- Job: the body of a camera housing that hangs upright under an underwater vehicle. A fixed foot with a window closes the bottom; a removable lid closes the top.
- Foot: PVC, 114.3 mm outside, with a spigot 103.84 mm across and 14 mm long. The joint is permanent.
- From the foot's shoulder, the datum, to the lid's shoulder is 277 mm.
- Lid: it enters 26 mm. The first 10.5 mm is 105.84 mm across and the rest 103.84. Three M4 threads point outward, 120 degrees apart, 7 mm below its shoulder. An O-ring with 3.5 mm cord, 105.4 mm across when free, sits 19.5 mm below the shoulder in a groove 98.4 mm across at the root.
- A 0.5 kg altimeter is strapped to the outside.
- Inside, a camera 44 mm square needs room.
- Proof pressure 0.147 MPa, fresh and salt water.
- One a year.

Standard 4-inch PVC pipe, 114.3 mm outside with a 6 mm wall, matches the foot and cements to it. It leaves ample room for the camera. Only the ends need turning, as a pipe's own bore isn't round enough for an O-ring.

Both ends are bored to 104 mm. The lower seat is 15 mm deep, for the 14 mm spigot. At the top this bore gives the O-ring a 2.8 mm gland, a 20 per cent squeeze.

The lid's screws cross the O-ring's way in. So the top 10.5 mm is opened to 106 mm, wider than the free ring, which then passes the three 4.5 mm holes without touching their edges. A 15 degree ramp squeezes it into the seal bore below.

The wall is 5.15 mm at the seats and 4.15 mm at the relief, where the lid backs it. A long tube with the seat's wall would buckle at about 0.69 MPa, over four times the proof.

CAD program (CadQuery, mm):

```python
"""Camera tube. Pipe, bored round at both ends for the foot and the lid."""

import math
import cadquery as cq

MID = 250  # height of the vehicle frame's middle above the foot's underside
RAMP_ANGLE = 15  # of the lead-ins that O-rings ride over
END_ROD_Z = 72
RAIL_H = 16
DECK_T = 5
DECK_Z = END_ROD_Z - RAIL_H / 2
CAMERA_D = 114.3
CAMERA_WALL = 6
CAMERA_FOOT, CAMERA_FOOT_SPIGOT, CAMERA_LID, CAMERA_LID_PLUG = 24, 14, 8, 26
CAMERA_SEAT_R = 52
LID_RELIEF = (1, 10.5)  # the seat is so much wider on the radius for so long, and the O-ring passes the screw holes untouched
CAMERA_TOP = MID + DECK_Z - DECK_T
CAMERA_TUBE_L = CAMERA_TOP - CAMERA_LID - CAMERA_FOOT
CLEARANCE = {3: 3.4, 4: 4.5, 5: 5.5, 6: 6.6, 8: 9}


def ramp(rise):
    """The length of a lead-in that rises so much."""
    return rise / math.tan(math.radians(RAMP_ANGLE))


CAMERA_R, CAMERA_BORE_R, LID_SCREW_IN = CAMERA_D / 2, CAMERA_D / 2 - CAMERA_WALL, 7
CAMERA_SEATS_Z = (CAMERA_FOOT_SPIGOT + 1, CAMERA_TUBE_L - CAMERA_LID_PLUG - 1)
LID_RELIEF_R = CAMERA_SEAT_R + LID_RELIEF[0]

# outside and inside as (radius, z) with z rising
outside = [(CAMERA_R, 0), (CAMERA_R, CAMERA_TUBE_L)]
inside = [
    (CAMERA_SEAT_R + 0.5, 0),
    (CAMERA_SEAT_R, 0.5),
    (CAMERA_SEAT_R, CAMERA_SEATS_Z[0]),
    (CAMERA_BORE_R, CAMERA_SEATS_Z[0]),
    (CAMERA_BORE_R, CAMERA_SEATS_Z[1]),
    (CAMERA_SEAT_R, CAMERA_SEATS_Z[1]),
    (CAMERA_SEAT_R, CAMERA_TUBE_L - LID_RELIEF[1] - ramp(LID_RELIEF[0])),
    (LID_RELIEF_R, CAMERA_TUBE_L - LID_RELIEF[1]),
    (LID_RELIEF_R, CAMERA_TUBE_L - 0.6),
    (LID_RELIEF_R + 0.6, CAMERA_TUBE_L),
]

tube = cq.Workplane("XZ").polyline(outside + inside[::-1]).close().revolve(360, (0, 0, 0), (0, 1, 0))

# clearance holes for the lid's M4 screws
screw_hole = (
    cq.Workplane("YZ", origin=(CAMERA_BORE_R - 1, 0, CAMERA_TUBE_L - LID_SCREW_IN))
    .circle(CLEARANCE[4] / 2)
    .extrude(CAMERA_WALL + 1)
)
for angle in (30, 150, 270):
    tube = tube.cut(screw_hole.rotate((0, 0, 0), (0, 0, 1), angle))

result = tube
```
